A robot's side brush is spun by one small gearmotor and swung outward by another. The same pinion should serve on both.

- Shaft: 3 mm, with a flat that leaves 2.5 mm, reaching 8.2 mm from the motor's face (datum). Screw heads beside it end at 3.3 mm.
- Swing: meshes with a toothed sector of a 72-tooth wheel, module 0.6, profile shift -0.2, 27 mm away, lying 3.7 to 6.7 mm from the face.
- Spin: meshes with an idler of 30 teeth, module 0.6, shift -0.2, 14.4 mm away, lying 3.6 to 8.1 mm from the face.
- Worst torque: 0.2 N m, when the swing arm is blocked.
- The gearmotor's own gears must not take a pressing force at assembly.
- 400,000 a year, two per robot.

Both centre distances call for 18 teeth of module 0.6. At 0.2 N m they carry 200 / 5.4 = 37 N, and over the sector's 3 mm face the tooth stress is about 60 MPa. That leaves plastic no margin; sintered steel has plenty. Pressing powder also forms the teeth and the D-shaped bore in one stroke, with no cutting.

The pinion is 4.5 mm wide, the full width of the idler. A profile shift of +0.2 thickens its teeth and matches the -0.2 of both partners.

The bore is 0.03 mm larger than the shaft, so the pinion slides on by hand and is held with retaining compound. The flat takes the torque. One mouth opens to 3.9 mm; its cone ends in a narrow flat, because a sharp edge on the punch would soon chip.

The model, in FreeCAD:

```python
"""Pinion. z runs along the shaft from the end with the wide mouth, not from the motor's face: the pinion lies 3.5 to 8 mm from that face on the swing motor, and 3.6 to 8.1 mm on the spin motor."""

import math
import FreeCAD as App
import Part
from FreeCAD import Vector

SLIP = 0.03  # a sintered hub slides onto its gearmotor's flat and is held with retaining compound, so that no press force goes through the gears
LEAD_IN = 0.3  # depth of the cone at the bore's mouth
PINION_MODULE = 0.6
PINION_TEETH = 18


def polar(r, angle):
    return Vector(r * math.cos(math.radians(angle)), r * math.sin(math.radians(angle)), 0)


def d_bore(d, flat, height):
    cutter = Part.makeBox(d, 2 * d, height, Vector(flat - d / 2, -d, 0))
    return Part.makeCylinder(d / 2, height).cut(cutter)


def teeth(module, count, shift=0.0):
    """A spur gear of 20 degrees, with a tooth on +x; each tooth is thinned by 0.1 module for backlash."""
    pitch, alpha = module * count / 2, math.radians(20)
    base, tip, root = pitch * math.cos(alpha), pitch + module * (1 + shift), pitch - module * (1.25 - shift)

    def involute(r):
        a = math.acos(min(1, base / r))
        return math.tan(a) - a

    def half(r):
        return math.degrees((math.pi / 2 + 2 * shift * math.tan(alpha) - 0.1) / count + involute(pitch) - involute(r))

    edges = []
    for k in range(count):
        a = 360 * k / count
        up, down = ([polar(r, a + way * half(r)) for r in (root, (root + tip) / 2 + 0.1 * module, tip)] for way in (-1, 1))
        edges += [
            Part.Arc(*up).toShape(),
            Part.LineSegment(up[2], down[2]).toShape(),
            Part.Arc(*down[::-1]).toShape(),
            Part.LineSegment(down[0], polar(root, a + 360 / count - half(root))).toShape(),
        ]
    return Part.Face(Part.Wire(edges))


N20_BORE = d_bore(3 + SLIP, 2.5 + SLIP, 4.5)
SINTERED_MOUTH = 3.9  # the lead-in ends in a flat, which spares the punch

pinion = teeth(PINION_MODULE, PINION_TEETH, 0.2).extrude(Vector(0, 0, 4.5))
pinion = pinion.cut(N20_BORE)
pinion = pinion.cut(Part.makeCone(SINTERED_MOUTH / 2, SINTERED_MOUTH / 2 - LEAD_IN, LEAD_IN))

result = pinion
Part.show(result)
```
